We need the skeleton of a flying ball's gearbox. Datum: mast axis, z = 0 at the ball's centre, z up.

- A 2.0 rotor tube, its ends knurled to 2.08 and put in from below, turns on the mast and leaves the ball at z 25 through a 3.45 hole. A brass bush, 2.8 x 2.6 with a flange below, carries its foot from z = 0 up.
- Motor 7.0 x 16, shaft down, at (0, 10.8), front face at z 0.2, pinion 3.24 across. Two 0.8 leads come down from its top.
- Idler pin, 1.0, at (4.1, 11.7), top at z -0.3. The idler starts at -2.7.
- Wheels 19.6 across turn below, down to -7.0. Their cover, top at -7.1, takes 1.2 x 4 screws at (-8.2, 9) and (8.2, -9).
- Cell 5 x 12.5 x 23.5, taped, near face at y -11.6.
- Shell posts with 3.0 spigots clamp 1.8 mm, centred on y = 0, at (x, z) (12.8, -0.7) and (-15.3, 5.8).

Falls push the mast sideways with several newtons. Yearly need: 500,000.

Everything hangs on one 0.7 deck, moulded in PA6 for toughness and parted under the deck, with slides for the two ears.

Side loads on the mast need bearings far apart. A tapering column therefore rises to z 30 and guides the tube in a 2.14 bore over its top 3 mm, some 24 mm above the bush. The column is 3.2 across at the tip, which leaves a 0.53 wall that still fills. Below the bearing the bore widens with draft.

The motor presses into an 8.2 sleeve, bored 6.9 and ending at z 8.2. A rib 6 high ties sleeve, column and cell wall together. That wall is 8 wide and 0.8 thick, its face 0.5 from the cell to leave room for tape. The idler's pin presses 2.3 deep into a boss. Two legs, 2.6 thick, pass more than 1 mm outside the wheels and take the cover's screws. A fork behind the motor, with a throat narrower than the leads, snaps over them and keeps them off the gears.

The model, in FreeCAD:

```python
"""Frame."""

import math
import FreeCAD as App
import Part
from FreeCAD import Vector

DRAFT = 0.6
SLOPE = math.tan(math.radians(DRAFT))
PRESS = 0.04
PLAY = 0.1  # end float and room at a face
LEAD_IN, CHAMFER = 0.15, 0.3  # a hole's lead-in is 0.15 wide and 0.3 long, but the motor's is 0.2 by 0.5; the legs' tips have 0.15 by 0.15
SCREW_PILOT = 0.95
EAR_T, EAR_D = 1.8, 4.6
EARS = [(12.8, -0.7), (-15.3, 5.8)]  # screws that clamp the frame
POST_HOLE = 3.15
MODULE = 0.3
PINION_TEETH = 8
GEAR_TEETH = 64
MOTOR_CENTRES, IDLER_CENTRES, PINION_CENTRES = MODULE * (PINION_TEETH + GEAR_TEETH) / 2, 12.4, 4.2
TUBE_GEAR_Z = -0.5
TUBE_GEAR_HUB = 3.8
SHAFT_GEAR_Z, SHAFT_GEAR_HUB = TUBE_GEAR_Z - TUBE_GEAR_HUB - PLAY, 2.6
PINION_L = 3.8
IDLER_Z = -6.5
MOTOR_ANGLE = 90
IDLER_ANGLE = MOTOR_ANGLE - math.degrees(math.acos((MOTOR_CENTRES**2 + IDLER_CENTRES**2 - PINION_CENTRES**2) / (2 * MOTOR_CENTRES * IDLER_CENTRES)))
IDLER_PIN_D = 1
IDLER_PIN_TOP = -0.3
MOTOR_D = 7
MOTOR_PRESS = 0.1
DECK_T, RIB_T, RIB_H = 0.7, 0.8, 6
NECK_D = 3.2  # 3 would leave too thin a wall to fill
NECK_TOP, NECK_BORE, NECK_BEARING = 30, 2.14, 3  # the bore and the bush let the tube's knurl through
COLUMN_FOOT_D, COLUMN_FOOT_H = 4.3, 4
SLEEVE_D, SLEEVE_H, PINION_HOLE, MOTOR_Z, LEDGE_T = 8.2, 8, 3.6, 0.2, 0.6
WALL_Y, WALL_W, WALL_T, WALL_UP, WALL_DOWN = -10.7, 8, 0.8, 7.5, 4.5
ARM_X, ARM_H, ARM_FLANGE = 10.2, 2.6, 3.2
LEGS, LEG_D, LEG_PILOT_DEPTH = [(-8.2, 9), (8.2, -9)], 2.6, 4
PIN_BOSS_D = 2.3
FORK_Y, FORK_EYE, FORK_THROAT = 16, (2.0, 1.2), 0.7
COVER_Z = SHAFT_GEAR_Z - SHAFT_GEAR_HUB - PLAY
BUSH_D = 2.8
BUSH_L = 2.6


def polar(radius, angle):
    return Vector(radius * math.cos(math.radians(angle)), radius * math.sin(math.radians(angle)), 0)


MOTOR_AT, IDLER_AT = polar(MOTOR_CENTRES, MOTOR_ANGLE), polar(IDLER_CENTRES, IDLER_ANGLE)


def turned(points):
    """A profile of (radius, height) revolved about Z."""
    corners = [Vector(r, 0, z) for r, z in points]
    face = Part.Face(Part.makePolygon(corners + corners[:1]))
    return face.revolve(Vector(0, 0, 0), Vector(0, 0, 1), 360)


def seat_bore(d, mouth, end):
    """A round seat along Z from its mouth to its end, with a lead-in."""
    r, way = d / 2, math.copysign(1, end - mouth)
    return turned([(0, mouth), (r + LEAD_IN, mouth), (r, mouth + way * 2 * LEAD_IN), (r, end), (0, end)])


def plate(width, depth, y=0):
    """A rectangle of the deck, centred on (0, y)."""
    return Part.makeBox(width, depth, DECK_T, Vector(-width / 2, y - depth / 2, 0))


def slot(a, b, width):
    """A slot as thick as the deck, with its round ends centred on a and b."""
    along = (b - a).normalize() * (width / 2)
    side = Vector(-along.y, along.x, 0)
    outline = [
        Part.LineSegment(a - side, b - side),
        Part.Arc(b - side, b + along, b + side),
        Part.LineSegment(b + side, a + side),
        Part.Arc(a + side, a - along, a - side),
    ]
    face = Part.Face(Part.Wire([curve.toShape() for curve in outline]))
    return face.extrude(Vector(0, 0, DECK_T))


def drafted(width, depth, height, y=0):
    """A block from z = 0 up, or down if the height is negative, that narrows by the draft."""
    inset, x, z = SLOPE * abs(height), width / 2, depth / 2
    block = Part.makeWedge(-x, 0, -z, -z + inset, -x + inset, x, abs(height), z, z - inset, x - inset)
    block.rotate(Vector(0, 0, 0), Vector(1, 0, 0), math.copysign(90, height))
    block.translate(Vector(0, y, 0))
    return block


bearing, seat = NECK_TOP - NECK_BEARING, (BUSH_D - PRESS) / 2
motor_r, sleeve_top = (MOTOR_D - MOTOR_PRESS) / 2, MOTOR_Z + SLEEVE_H
boss_z = IDLER_Z + PINION_L + PLAY

# deck
fork = plate(FORK_EYE[0] + 1.6, FORK_EYE[1] + 2.6, FORK_Y - 0.5)
fork = fork.makeFillet(1, [e for e in fork.Edges if abs(e.Length - DECK_T) < 1e-6])
deck = Part.makeCylinder(COLUMN_FOOT_D / 2 + 1, DECK_T).multiFuse([
    Part.makeCylinder(SLEEVE_D / 2 + 0.2, DECK_T, MOTOR_AT),
    Part.makeCylinder(PIN_BOSS_D / 2 + 0.4, DECK_T, IDLER_AT),
    plate(WALL_W / 2, 2 * -WALL_Y),
    plate(WALL_W, WALL_T + 1.2, WALL_Y + 0.6),
    slot(Vector(*LEGS[0]), Vector(*LEGS[1]), LEG_D + 0.2),
    plate(2 * ARM_X, ARM_FLANGE),
    fork,
])
# the fork keeps the motor's leads off the gears
eye_x = (FORK_EYE[0] - FORK_EYE[1]) / 2
deck = deck.cut(slot(Vector(-eye_x, FORK_Y, 0), Vector(eye_x, FORK_Y, 0), FORK_EYE[1]))
deck = deck.cut(plate(FORK_THROAT, 3, FORK_Y + 1.5)).removeSplitter()

column = turned([(0, 0), (COLUMN_FOOT_D / 2, 0), (COLUMN_FOOT_D / 2 - SLOPE * COLUMN_FOOT_H, COLUMN_FOOT_H),
                 (NECK_D / 2 + SLOPE * (NECK_TOP - RIB_H - 1), RIB_H + 1), (NECK_D / 2, NECK_TOP), (0, NECK_TOP)])
sleeve = Part.makeCone(SLEEVE_D / 2 + SLOPE * sleeve_top, SLEEVE_D / 2, sleeve_top, MOTOR_AT)
ledge_h = LEDGE_T - MOTOR_Z
ledge = Part.makeCylinder(SLEEVE_D / 2 - 0.1, ledge_h, MOTOR_AT - Vector(0, 0, ledge_h))

# rib from the cell's wall through the column to the sleeve
rib = drafted(RIB_T, 2 * -WALL_Y, RIB_H)
walls = [drafted(WALL_W, WALL_T, height, WALL_Y) for height in (WALL_UP, -WALL_DOWN)]

# arms and ears
arms = Part.makeBox(2 * ARM_X, EAR_T, ARM_H, Vector(-ARM_X, -EAR_T / 2, 0))
ears, post_holes = [], []
for x, z in EARS:
    root = math.copysign(ARM_X, x)
    corners = [Vector(px, -EAR_T / 2, pz) for px, pz in [(root, 0), (x, z - ARM_H / 2), (x, z + ARM_H / 2), (root, ARM_H)]]
    ears.append(Part.Face(Part.makePolygon(corners + corners[:1])).extrude(Vector(0, EAR_T, 0)))
    ears.append(Part.makeCylinder(EAR_D / 2, EAR_T, Vector(x, -EAR_T / 2, z), Vector(0, 1, 0)))
    post_holes.append(Part.makeCylinder(POST_HOLE / 2, EAR_T, Vector(x, -EAR_T / 2, z), Vector(0, 1, 0)))
    post_holes.append(Part.makeCone(POST_HOLE / 2 + LEAD_IN, POST_HOLE / 2, CHAMFER, Vector(x, EAR_T / 2, z), Vector(0, -1, 0)))
arms = arms.multiFuse(ears).removeSplitter()
for hole in post_holes:
    arms = arms.cut(hole)

leg = turned([(0, 0), (0, COVER_Z), (LEG_D / 2 - SLOPE * -COVER_Z - LEAD_IN, COVER_Z), (LEG_D / 2 - SLOPE * -COVER_Z, COVER_Z + LEAD_IN), (LEG_D / 2, 0)])
legs = [leg.translated(Vector(x, y, 0)) for x, y in LEGS]
pin_boss = Part.makeCylinder(PIN_BOSS_D / 2, -boss_z, IDLER_AT + Vector(0, 0, boss_z))

frame = deck.multiFuse([column, sleeve, ledge, rib, arms, pin_boss] + walls + legs).removeSplitter()

for x, y in LEGS:
    frame = frame.cut(Part.makeCylinder(SCREW_PILOT / 2, LEG_PILOT_DEPTH, Vector(x, y, COVER_Z)))
motor_bore = turned([(0, -1), (PINION_HOLE / 2, -1), (PINION_HOLE / 2, MOTOR_Z), (motor_r, MOTOR_Z), (motor_r, sleeve_top - 0.5), (motor_r + 0.2, sleeve_top), (0, sleeve_top)])
frame = frame.cut(motor_bore.translated(MOTOR_AT))
frame = frame.cut(seat_bore(IDLER_PIN_D - PRESS, boss_z, IDLER_PIN_TOP).translated(IDLER_AT))
frame = frame.cut(turned([(0, 0), (seat + LEAD_IN, 0), (seat, 2 * LEAD_IN), (seat, BUSH_L + 0.2), (NECK_BORE / 2 + SLOPE * (bearing - BUSH_L), BUSH_L + 0.2),
                          (NECK_BORE / 2, bearing), (NECK_BORE / 2, NECK_TOP), (0, NECK_TOP)]))

result = frame.removeSplitter()
Part.show(result)
```
